This part joins a prosthetic middle finger to its palm, lets a tendon curl the finger, and opens it again when the tendon slackens. Places are from the middle of the joint, x along the finger, z toward its back.

What it meets:
- a round keyhole of 5.8 mm in each neighbour, at x ±6.1, z 0, with a neck 1.6 mm high facing the joint;
- a rib 6.75 mm wide in the middle of each keyhole, starting 1.8 mm from the joint, its corners there rounded to 1.5 mm; over the last 1.2 mm beside it the keyhole narrows to 4.2 mm;
- a gap of 1.6 mm between the two neighbours, above the neck;
- a finger section 22.5 mm wide and 24.5 high, centred at z 1.5, which it should not stand out of.

What it does: it bends from 0 to 80 degrees and stops the finger when straight. There, 7.5 N may push the pad back, 71 mm from the joint. A volunteer fits it with pliers and no glue, with 4.8 mm free beside each keyhole. Yearly need: 100.

One piece has to be pivot, return spring and opening stop, so it must be elastic. I mould it in TPU, parted through the middle of the beads and gated on a bead, clear of the web that bends.

The 1.6 mm web fills the neck and ends in half-round beads, flat underneath. A fin of 1.6 mm fills the gap up to the back of the finger and stops it when straight. There, 7.5 N × 71 mm over about 9.4 mm between web and fin pulls the beads with 57 N. They bear on about 16 mm², at 3.6 MPa.

Slits turn the piece into an H that straddles both ribs, so it cannot slide out sideways. Their inner corners are rounded to 1.5 mm.

Each bead keeps its full height for only 3 mm from the skin and falls to the web over 1.5 more. A leg is therefore drawn out 4.5 mm to be fitted, within the 4.8 available. The ends and the fin follow the finger's skin.

The part in FreeCAD (millimetres):

```python
"""Middle base hinge."""

import math
import FreeCAD as App
import Part
from FreeCAD import Vector

BEAD_D, BEAD_X, WEB_T, FIN_T = 5.8, 6.1, 1.6, 1.6
RIB_SHARE, RIB_X, RIB_R = 0.3, 1.8, 1.5  # the rib in the middle of each keyhole, and the slit for it in the hinge: of the digit's width, from the joint, and its round root
WAIST, WAIST_RAMP = 0.8, 1.2  # each bead tapers toward its rib
BEAD_L, BEAD_RAMP = 3, 1.5  # from the skin inward a bead keeps its height, then falls to the web: a leg is drawn out only this far to be fitted
FULLNESS, SECTION_STEP = 2.4, 3.5  # of a digit's sections: 2 would be an ellipse

# sections: x, y, z, width, height
ROWS = [(-12, 0, 1.5, 23, 25), (0, 0, 1.5, 22.5, 24.5), (16, 0, 1.5, 22.5, 24), (32, 0, 2, 22, 22), (42, 0, 2, 21, 19.5),
        (52.5, -0.5, 1.8, 20, 18.5), (62.5, -1, -1, 19, 16), (73, -1.5, -5.5, 19, 15.5), (83, -2.5, -8.5, 16.5, 12.5)]
DOME = 6.5  # length of the rounded tip


def oval(width, height, count):
    """Points round a digit's section (y, z), starting on its back."""
    turns = [2 * math.pi * k / count for k in range(count)]
    power = lambda v: math.copysign(abs(round(v, 9)) ** (2 / FULLNESS), v)
    return [(-width / 2 * power(math.sin(t)), height / 2 * power(math.cos(t))) for t in turns]


def spline(points, parameters, periodic=False):
    """A curve that passes each point at its parameter."""
    curve = Part.BSplineCurve()
    curve.interpolate(Points=points, PeriodicFlag=periodic, Parameters=[float(p) for p in parameters])
    return curve


def along(curve, share):
    """The parameter at a share of a curve's length."""
    return curve.parameterAtDistance(curve.length() * share, curve.FirstParameter)


def digit_skin():
    """A digit's whole outer body: its segments, hinges and grip are cut from it."""
    xs = [row[0] for row in ROWS]
    spine, sizes = (spline([Vector(row[0], *row[k:k + 2]) for row in ROWS], xs) for k in (1, 3))
    count = round(spine.length() / SECTION_STEP)
    sections = []
    for k in range(count + 1):
        u = along(spine, k / count)
        size = sizes.value(along(sizes, k / count))
        sections.append((spine.value(u), spine.tangent(u)[0], size.y, size.z))
    tip, tip_way = sections[-1][:2]
    for turn in map(math.radians, (22, 42, 59, 73, 86)):
        sections.append((tip + tip_way * (DOME * math.sin(turn)), tip_way, *(size * math.cos(turn) for size in ROWS[-1][3:])))
    wires = []
    for at, way, width, height in sections:
        x_dir = Vector(0, 0, 1).cross(way).normalize()
        y_dir = way.cross(x_dir)
        points = [at + x_dir * y + y_dir * z for y, z in oval(width, height, 8)]
        wires.append(Part.Wire([spline(points, range(9), True).toShape()]))
    return Part.makeLoft(wires, True, False, False, 8)


def dog_bone(bead_d, bead_x, web_t, length, waist_w):
    """Two waisted beads and their web, along Y, flat underneath."""
    half = [(bead_d / 2 - WAIST, waist_w / 2), (bead_d / 2, waist_w / 2 + WAIST_RAMP), (bead_d / 2, length / 2), (0, length / 2)]
    beads = []
    for side in (-1, 1):
        points = [Vector(side * bead_x, y, -r) for r, y in half + [(r, -y) for r, y in half[::-1]]]
        profile = Part.Face(Part.makePolygon(points + points[:1]))
        beads.append(profile.revolve(Vector(side * bead_x, 0, 0), Vector(0, 1, 0), 360))
    web = Part.makeBox(2 * bead_x, length, web_t, Vector(-bead_x, -length / 2, -web_t / 2))
    bone = web.fuse(beads)
    above = Part.makeBox(2 * (bead_x + bead_d), 2 * length, 2 * bead_d, Vector(-bead_x - bead_d, -length, -web_t / 2))
    return bone.common(above).removeSplitter()


def rib_width():
    return RIB_SHARE * ROWS[1][3]


def digit_bone(length):
    """A dog-bone that is slit to an H for the ribs."""
    bone = dog_bone(BEAD_D, BEAD_X, WEB_T, length, rib_width())
    slits = []
    for x_min in (-RIB_X - 2 * BEAD_X, RIB_X):
        slit = Part.makeBox(2 * BEAD_X, rib_width(), 2 * BEAD_D, Vector(x_min, -rib_width() / 2, -BEAD_D))
        slits.append(slit.makeFillet(RIB_R, [e for e in slit.Edges if e.BoundBox.ZLength > BEAD_D]))
    return bone.cut(slits)


x = 0

width, height = next(row[3:] for row in ROWS if row[0] == x)
foot, rise = width / 2 - BEAD_L - BEAD_RAMP, (BEAD_D - WEB_T) / 2
half = [(foot, WEB_T / 2), (foot + 2 * BEAD_RAMP, WEB_T / 2 + 2 * rise)]

points = [Vector(-BEAD_X - BEAD_D, y, z) for y, z in half + [(-y, z) for y, z in half[::-1]]]
gap = Part.Face(Part.makePolygon(points + points[:1])).extrude(Vector(2 * (BEAD_X + BEAD_D), 0, 0))
fin = Part.makeBox(FIN_T, 2 * width, height, Vector(-FIN_T / 2, -width, 0))

hinge = digit_bone(2 * width).cut(gap).fuse(fin).removeSplitter()
hinge = hinge.common(digit_skin().translated(Vector(-x, 0, 0)))

result = hinge
Part.show(result)
```
